Keep rain and dirt out of a car charging connector between charges. The driver takes this part off with one hand, perhaps gloved, and pushes it back on afterwards; it must not get lost.

The connector's nose is a circle with a flat top. At the rim, our datum, its outside radius is 28.5 mm and the flat lies 21.5 mm above the axis. Both grow by about 0.01 mm per millimetre toward the handle. Raised lands begin 14.5 mm behind the rim and must stay clear. A 2 mm cord ties the part to the lead. Outdoors, −25 to +50 °C, 30,000 a year.

Stretch alone can hold this on, so there is no catch to break or freeze. The cap is a rubber cup, 2 mm thick, with the nose's outline drawn 0.7 mm inside it at the rim. As the nose widens toward the handle, the fit tightens to about 0.8 mm near the cup's edge. A fit of 0.1 to 0.25 mm would be too little to rely on: a moulded cup of this size can come out 0.2 mm large on the radius, and at +50 °C it outgrows the nose by about 0.1 mm more, so it could sit loose and drop off. With 0.7 mm, about 0.4 mm of grip remains at worst. A 1 mm chamfer inside the mouth opens it 0.3 mm wider than the nose's rim, to start it. The skirt is 14 mm deep and ends 0.5 mm before the lands.

The flat top lets it go on only one way round, so the pull tab always hangs at the bottom. The tab is 14 mm wide, reaches nearly 15 mm beyond the cup for a gloved finger and thumb, and has a 3 mm eye for the cord.

I choose EPDM for sunlight and frost. It is pressed in a simple mould parted on the tab.

CAD program (build123d, mm):

```python
"""Cap."""

from build123d import *

WELL_R = 25.9
WELL_FLAT = 18.9
NOSE_WALL = 3
CAP_EYE = -38.5
CUT = Mode.SUBTRACT


def pad(outline, z0, z1, draft=0, mode=Mode.ADD):
    """An outline at z0, raised to z1 with draft."""
    with BuildPart() as part:
        with BuildSketch(Plane.XY.offset(z0)):
            add(outline)
        extrude(amount=z1 - z0, taper=draft)
    add(part.part, mode=mode)


def dee(r, flat, corner=0):
    """A circle with a flat top."""
    with BuildSketch() as outline:
        with Locations(Rot(Z=90)):
            Circle(r)
        with Locations((0, flat + r)):
            Rectangle(2 * r, 2 * r, mode=CUT)
        if corner:
            fillet(outline.vertices(), corner)
    return outline.sketch


# 0.7 inside the nose's rim, which draft makes 0.4 smaller than the nose's back
r, flat = WELL_R + NOSE_WALL - 1.1, WELL_FLAT + NOSE_WALL - 1.1
with BuildPart() as cap:
    pad(dee(r + 2, flat + 2), -14, 2)
    with BuildSketch():  # pull tab, with the eye for its cord
        with Locations((0, CAP_EYE + 6)):
            SlotOverall(24, 14, rotation=90)
        with Locations((0, CAP_EYE)):
            Circle(1.5, mode=CUT)
    extrude(amount=2)
    pad(dee(r, flat), -14, 0, mode=CUT)
    chamfer(cap.faces().sort_by(Axis.Z)[0].inner_wires()[0].edges(), 1)  # starts the cup on the nose

result = cap.part
```
